- Holds a rubber switching edge and a plastic step on each end of a patrol robot.
- Datum: robot's middle at floor level; x toward this end, z up.
- End wall at x 300 with three M6 nuts at y -45, 0 and 45, z 168.
- The switching edge, 22 high (z 127 to 149), is glued on along a line from (383, ±122) to (345, ±243) and straight across the front.
- The step's underside lies at z 152, with M5 threads at (362, ±50) and (330, ±100).
- The edge's 4 mm lead starts at (373, -152), z 136, and rises at (322, -132).
- Tyres reach x 322.5 between y 159 and 249. A charging block below reaches z 129.
- Load: 300 N down anywhere, at worst at (335, ±233).
- Outdoors, stone chips. 400 a year.

The far corner decides this part: 300 N acts there about 100 mm beyond the place where front and wing meet. The skirts part at that place, so only the flat plate carries the load, and the lead's hole weakens it further. Across 63 mm of 4 mm plate, 30.5 Nm / 168 mm³ gives about 180 MPa. S235 steel yields at 235; 5052 aluminium, at about 190, would have almost nothing left.

Laser and brake make it in one piece. Three skirts, 25 deep overall, turn down to back the switching edge along all but a few millimetres at the corners. One lug, 128 wide and 24 high, turns up against the end wall for the three M6 screws.

The rear outline steps back to x 332 behind the wings, which leaves 9.5 mm to the tyres. The lead passes a 5 mm hole in the skirt, drilled after bending, and a 10 mm hole in the plate, which takes a rubber bush. Edges are brushed, then powder coated.

The model, in build123d:

```python
"""Bumper carrier."""

import math
from functools import cache
from build123d import *

def both_sides(half):
    """An outline from its half on the +y side, which is listed counter-clockwise."""
    return [*half, *((x, -y) for x, y in reversed(half) if y)]


CLEAR = {3: 3.4, 4: 4.5, 5: 5.5, 6: 6.6, 8: 9}
TUB_X = 300
BUMPER_Z, BUMPER_T, BUMPER_SKIRT, BUMPER_LUG, BUMPER_LUG_H = 152, 4, 25, 64, 24
BUMPER_NOSE, BUMPER_TIP = (383, 122), (345, 243)
BUMPER_BACK = [(332, 235), (332, 162), (303, 148), (303, 76), (310, 70)]
BUMPER_SCREWS_Y, BUMPER_SCREW_Z = (-45, 0, 45), 168
BUMPER_LEAD, BUMPER_LEAD_Z, EDGE_LEAD_D = (322, -132), 136, 5
STEP_SCREWS = both_sides([(362, 50), (330, 100)])
POINT = 0.3  # length of a 118 degree drill point, in diameters


def section(profile):
    """A half section (r, z), to be revolved about z."""
    return Face(Wire.make_polygon([(r, 0, z) for r, z in profile]))


class Bore(BasePartObject):
    """A hole down from each place, plain or with a countersink (its diameter) or a counterbore (diameter, depth)."""

    def __init__(self, d, depth, sink=0, counterbore=None, point=False):
        mouth = [(sink / 2, 0), (d / 2, (d - sink) / 2)] if sink else [(d / 2, 0)]
        if counterbore:
            mouth = [(counterbore[0] / 2, 0), (counterbore[0] / 2, -counterbore[1]), (d / 2, -counterbore[1])]
        super().__init__(Solid.revolve(section([(0, 0), *mouth, (d / 2, -depth), (0, -depth - POINT * d * point)]), 360, Axis.Z), mode=Mode.SUBTRACT)


def fold(sheet, a, b, angle, t, radius=None):
    """Adds a bend of that inner radius, or of t, along the edge a-b of the sheet that lies on that plane, metal to the left of the edge.
    Gives the flange's plane: x along the edge from its middle toward a, y out of the bend."""
    start, end = sheet.from_local_coords(a), sheet.from_local_coords(b)
    edge, half = Plane((start + end) / 2, start - end, sheet.z_dir), (end - start).length / 2
    radius = radius or t
    centre = edge.from_local_coords((0, 0, t + radius if angle > 0 else -radius))
    axis = Axis(centre, edge.x_dir * math.copysign(1, angle))
    cut = Face(Wire.make_polygon([edge.from_local_coords((x, 0, z)) for x, z in ((-half, 0), (half, 0), (half, t), (-half, t))]))
    revolve(cut, axis, abs(angle))
    return Plane(centre + (edge.origin - centre).rotate(axis, abs(angle)), edge.x_dir, edge.z_dir.rotate(axis, abs(angle)))


def leg(sheet, width, length, t):
    """Adds a plain flange on the plane that fold gave."""
    extrude(sheet * Face.make_rect(width, length).moved(Location((0, length / 2))), t)


def facing(point, way, across=None):
    """A place whose z points that way."""
    return Plane(point, across, way).location if across else Plane(origin=point, z_dir=way).location


WING = Vector(*BUMPER_TIP) - Vector(*BUMPER_NOSE)
WING_OUT = Vector(WING.Y, -WING.X).normalized()


@cache
def make_bumper_carrier():
    """Top face at z = 0."""
    plate, inset, along = Plane.XY.offset(-BUMPER_T), 2 * BUMPER_T, WING.normalized()
    nose = (BUMPER_NOSE[0] - inset, BUMPER_NOSE[1] - 3)
    root, tip = (tuple(Vector(*p) - WING_OUT * inset + along * s)[:2] for p, s in ((BUMPER_NOSE, 3), (BUMPER_TIP, 0)))
    lug = (TUB_X + inset, BUMPER_LUG)
    skirt = BUMPER_SKIRT - inset
    with BuildPart() as carrier:
        with BuildSketch(plate):
            Polygon(*both_sides([nose, root, tip, *BUMPER_BACK, (BUMPER_BACK[-1][0], BUMPER_LUG), lug]), align=None)
            with Locations(*STEP_SCREWS):
                Circle(CLEAR[5] / 2, mode=Mode.SUBTRACT)
            with Locations(BUMPER_LEAD):
                Circle(5, mode=Mode.SUBTRACT)
        extrude(amount=BUMPER_T)
        for a, b in (((nose[0], -nose[1]), nose), (root, tip), ((tip[0], -tip[1]), (root[0], -root[1]))):
            leg(fold(plate, a, b, -90, BUMPER_T), math.dist(a, b), skirt, BUMPER_T)
        leg(fold(plate, lug, (lug[0], -lug[1]), 90, BUMPER_T), 2 * BUMPER_LUG, BUMPER_LUG_H - BUMPER_T, BUMPER_T)
        with Locations(*[facing((TUB_X + BUMPER_T, y, BUMPER_SCREW_Z - BUMPER_Z), (1, 0, 0)) for y in BUMPER_SCREWS_Y]):
            Bore(CLEAR[6], BUMPER_T)
        with Locations(Pos(0, 0, -BUMPER_Z) * EDGE_LEAD):
            Bore(EDGE_LEAD_D, BUMPER_T)
    return carrier.part


EDGE_LEAD = Pos(0, 0, BUMPER_LEAD_Z) * facing(tuple(Vector(BUMPER_NOSE[0], -BUMPER_NOSE[1]) + Vector(WING.X, -WING.Y) * 0.25), (WING_OUT.X, -WING_OUT.Y, 0))

result = make_bumper_carrier()
```
